Two of these hold a farm jack's runners on its bar, one in each, so 40,000 are needed a year. Distances are from the bar's middle plane. The bar's web is 10 mm thick, with holes 15 mm high whose flat bottoms are 9.2 mm wide. The part slides in two 14 mm bores of the runner, from 6.5 to 28.5 mm and from 58.5 to 65.5 mm. A spring of 15 mm bore surrounds it between the second bore and a 5 mm spring pin, which crosses the part and stops it against the first bore's end. This cross pin lies level, 2 mm above a leg of the runner on each side, and so keeps the part from turning over. Rising, the part must be pushed out by the hole's upper edge and snap into the next hole; it must not let the runner down. To release it, the cross pin is drawn back 9 mm, which must clear the web. It carries up to 26 kN downward, oiled, outdoors.

The pin has to act as a ratchet, so its two sides differ. A 42° bevel on top lets the hole's edge push it out. A flat underneath, 5.2 mm below the axis, sits on the hole's bottom. The flat is 8.9 mm wide and 7 mm of it is engaged, so 26 kN bears at about 415 MPa.

At 13.7 mm diameter it has 0.3 mm of play in its bores. At the web's face the bevelled section is 121 mm², which gives 215 MPa in shear. Bending at the first bore, 26 × 5 = 130 N·m, gives about 610 MPa. So it is 42CrMo4, hardened to 42 HRC.

The pin is 71 mm long, and its tail still stands out of the rear bore when it is seated. The cross hole, 33 mm from the tip, sets the 7 mm of entry; drawn 9 mm, the tip clears the web by 2. The tail is chamfered for assembly. The pin is turned, milled and cross drilled while soft, then hardened, ground, zinc plated and baked, since steel this hard can turn brittle from plating.

CAD program (CadQuery, mm):

```python
"""Climbing pin."""

from math import radians, tan
import cadquery as cq

BOSS_OUT = 28.5
PIN_D, PIN_L, PIN_TIP_Y, PIN_LAND, PIN_CHAMFER, BEVEL = 13.7, 71, -2, 2, 1, 42
PIN_FLAT, FLAT_L, FLAT_R = 5.2, 9, 6  # a flat, so far under the axis, spreads the load over 9 of the rung's width
CROSS_D = 5

CROSS_Y = BOSS_OUT + CROSS_D / 2

# its tip is at z = 0, bevelled toward +y and flat toward -y
pin = cq.Workplane("XY").circle(PIN_D / 2).extrude(-PIN_L).faces("<Z").edges().chamfer(PIN_CHAMFER)

bevel_y = PIN_LAND - PIN_FLAT
bevel = (
    cq.Workplane("YZ")
    .polyline([(bevel_y, 0), (PIN_D, 0), (PIN_D, (bevel_y - PIN_D) * tan(radians(BEVEL)))])
    .close()
    .extrude(PIN_D, both=True)
)

flat = (
    cq.Workplane("YZ")
    .moveTo(-PIN_FLAT, PIN_D)
    .lineTo(-PIN_FLAT, -FLAT_L)
    .tangentArcPoint((-FLAT_R, -FLAT_R))
    .hLineTo(-2 * PIN_D)
    .vLineTo(PIN_D)
    .close()
    .extrude(PIN_D, both=True)
)

cross_hole = (
    cq.Workplane("YZ")
    .center(0, PIN_TIP_Y - CROSS_Y)
    .circle(CROSS_D / 2)
    .extrude(PIN_D, both=True)
)

result = pin.cut(bevel).cut(flat).cut(cross_hole)
```
